The elbow motor of a robot drives its reducer by a gear on the motor's own shaft. This part carries the motor on the elbow housing, centres the gear and closes the grease space behind it.
- Housing: recess 160 mm across and 14 deep; in its floor a bore of 112 H7, 9 mm deep, and eight M5 threads on 144 mm, the first at 22.5°.
- Motor: 110 mm square, spigot 95 × 5 mm with an O-ring in a groove of its own, sealed shaft, four 9 mm holes on 130 mm at 45°. Its face must lie 14 mm above the recess floor.
- The gear, 32 mm across, passes through the middle.
- The motor weighs 6.5 kg and reacts up to 15 N m.
- The motor must come off while this part stays in place.
- Grease at up to 60 °C must not leak. Make 400 a year.

Two fits decide this part: the motor's spigot in it, and its own spigot in the housing. They must be true to each other or the gear runs off centre, so both are turned in one chucking, from C45.

The disc is 159 mm across and 14 thick. It fills the recess and sets the motor's height. A spigot 7 mm long is 0.06 mm under the 112 mm bore. The 95 H7 bore runs right through, which gives the gear ample room.

A groove in the spigot, 3 mm wide, takes a 2 mm O-ring. The motor's own O-ring seals in the 95 mm bore. All screw holes lie outside both rings, so grease does not reach them and the motor's M8 threads can go right through. The eight M5 heads sink 5.5 mm, below the motor's face. They sit beside the square motor, not under it. Blackening protects the steel without spoiling the fits.

The model, in CadQuery:

```python
"""J3 motor flange, for the elbow. The motor's face lies on z = 0, and z runs into the housing, whose recess floor is at z = 14."""

import cadquery as cq

LEAD_IN = 0.5
SLIP = 0.06  # a spigot is so much under an H7 bore that an end mill finishes
M5_CLEAR, M5_SINK = 5.5, 10
MOTOR_PILOT = 95
MOTOR_BOLTS = (130, 4, 8, 45)  # pcd, count, size, start
J3_FLANGE_D, J3_FLANGE, J3_SPIGOT_D, J3_SPIGOT = 159, 14, 112, 7
J3_FLANGE_BOLTS = (144, 8, 5, 22.5)
J3_GROOVE = (J3_SPIGOT_D - 3, J3_FLANGE + 2, 3)  # floor diameter, z, width, for a cord of 2

floor, z, width = J3_GROOVE
outer = J3_FLANGE_D / 2
spigot = (J3_SPIGOT_D - SLIP) / 2
bore = MOTOR_PILOT / 2
top = J3_FLANGE + J3_SPIGOT

# The half section (radius, height), with lead-ins on the ends
flange = (
    cq.Workplane("XZ")
    .polyline([
        (outer - LEAD_IN, 0),
        (outer, LEAD_IN),
        (outer, J3_FLANGE),
        (spigot, J3_FLANGE),
        (spigot, z),
        (floor / 2, z),
        (floor / 2, z + width),
        (spigot, z + width),
        (spigot, top - LEAD_IN),
        (spigot - LEAD_IN, top),
        (bore + LEAD_IN, top),
        (bore, top - LEAD_IN),
        (bore, LEAD_IN),
        (bore + LEAD_IN, 0),
    ])
    .close()
    .revolve(360, (0, 0, 0), (0, 1, 0))
)

# Counterbored holes for the flange's screws, from the motor's side
pcd, count, size, start = J3_FLANGE_BOLTS
flange = (
    flange.faces("<Z").workplane(origin=(0, 0, 0))
    .polarArray(pcd / 2, start, 360, count)
    .cboreHole(M5_CLEAR, M5_SINK, 5.5)
)

# Tapped holes for the motor's screws
pcd, count, size, start = MOTOR_BOLTS
flange = (
    flange.faces("<Z").workplane(origin=(0, 0, 0))
    .polarArray(pcd / 2, start, 360, count)
    .hole(size)
)

result = flange
```
